- Carries a motor pod at the end of a drone's folding arm, with the wires inside.
- Datum: the inner socket's axis at the hinge block's closing face; x outward, z up.
- Inner socket: 32.1 mm bore from x = 25 to 67, with an M3 side screw at x = 56 on the -y side.
- Pod socket: moulded bore from x = 227.5 to 275.5, its axis at z = 45. It is 32.1 mm wide at x = 275.5 and widens with its draft to 32.9 mm at x = 227.5. The arm is glued into both sockets. Tapping screws of 2.9 mm enter at x = 235.5 and 260.5 from +y, and at x = 268.5 from below, all turned by 3 degrees about +x to lean the motor.
- Folded, the arm crosses a plate corner near x = 190. The plate's top is at z = 22.5, and it reaches within 10 mm sideways of the arm's axis.
- Thrust: 41 N upward at x = 318.5. About 0.45 kg sits there.
- Rotors excite the arm at 50 to 55 Hz in hover; its resonance must lie higher.
- 1,200 a year of this hand.

Strength is easy here. The moment at the inner socket's mouth is 41 N × 0.252 m = 10.3 N·m, only 10 MPa in a tube of 32 mm with a 1.5 mm wall. Stiffness sets the wall. With 0.45 kg as a point mass, the tube alone gives 218 N/mm and about 111 Hz. That leaves room for the give of hinge and pod.

Aluminium tube bends in one set-up per piece and needs no mould. It is bent soft, then hardened to T6. Two bends of 80 mm radius, 2.5 diameters, and 29 degrees make the 45 mm rise. They lie between x = 75 and 198, so both sockets hold straight tube. Near x = 190 the underside passes about 10 mm above the plate corner.

The side hole clears the M3 screw; the other three are 2.3 mm pilots. Drilling those 3 degrees round the tube sets the motor's lean without a special pod.

The model, in build123d:

```python
"""Boom. The holes for the pod's screws set the motor's cant."""

from math import cos, radians, sin
from build123d import *

PILOT = {2.2: 1.8, 2.9: 2.3}  # for tapping screws
JOINT_R = 140
ROOT_L = 67
SOCKET_DEPTH = 42
ROOT_SCREW_X = 56
BOOM_D, BOOM_WALL = 32, 1.5
MOTOR_R, RISE, CANT = 458.5, 45, 3
BEND_R, BEND_ANGLE, BEND_START = 80, 29, 75
BOOM_START = ROOT_L - SOCKET_DEPTH
SLOPE_L = (RISE - 2 * BEND_R * (1 - cos(radians(BEND_ANGLE)))) / sin(radians(BEND_ANGLE))
BEND_END = BEND_START + 2 * BEND_R * sin(radians(BEND_ANGLE)) + SLOPE_L * cos(radians(BEND_ANGLE))
POD_X = MOTOR_R - JOINT_R
NECK_SEAT = -43
NECK_SCREWS = (-83, -58)
KEEL_SCREW = -50
DOWN = (Align.CENTER, Align.CENTER, Align.MAX)
CUT = Mode.SUBTRACT


def polar(r, angle):
    return r * cos(radians(angle)), r * sin(radians(angle))


def holes(places, d, depth, plane=Plane.XY):
    """Plain holes from a plane into the work below it."""
    with Locations(plane), Locations(*places):
        Cylinder(d / 2, depth, align=DOWN, mode=CUT)


def boom_line():
    run, lift = BEND_R * sin(radians(BEND_ANGLE)), BEND_R * (1 - cos(radians(BEND_ANGLE)))
    with BuildLine(Plane.XZ) as line:
        Line((BOOM_START, 0), (BEND_START, 0))
        RadiusArc((BEND_START, 0), (BEND_START + run, lift), -BEND_R)
        Line((BEND_START + run, lift), (BEND_END - run, RISE - lift))
        RadiusArc((BEND_END - run, RISE - lift), (BEND_END, RISE), BEND_R)
        Line((BEND_END, RISE), (POD_X + NECK_SEAT, RISE))
    return line.wire()


hand = 1

with BuildPart() as boom:
    with BuildSketch(Plane.YZ.offset(BOOM_START)):
        Circle(BOOM_D / 2)
        Circle(BOOM_D / 2 - BOOM_WALL, mode=CUT)
    sweep(path=boom_line())
    holes([(ROOT_SCREW_X, 0)], 3.1, 3, Plane.XZ.offset(BOOM_D / 2))
    for places, angle in ((NECK_SCREWS, 0), ([KEEL_SCREW], -90)):
        holes([(x, 0) for x in places], PILOT[2.9], 3, Plane((POD_X, 0, RISE), (1, 0, 0), (0, *polar(1, angle + hand * CANT))).offset(BOOM_D / 2))

result = boom.part
```
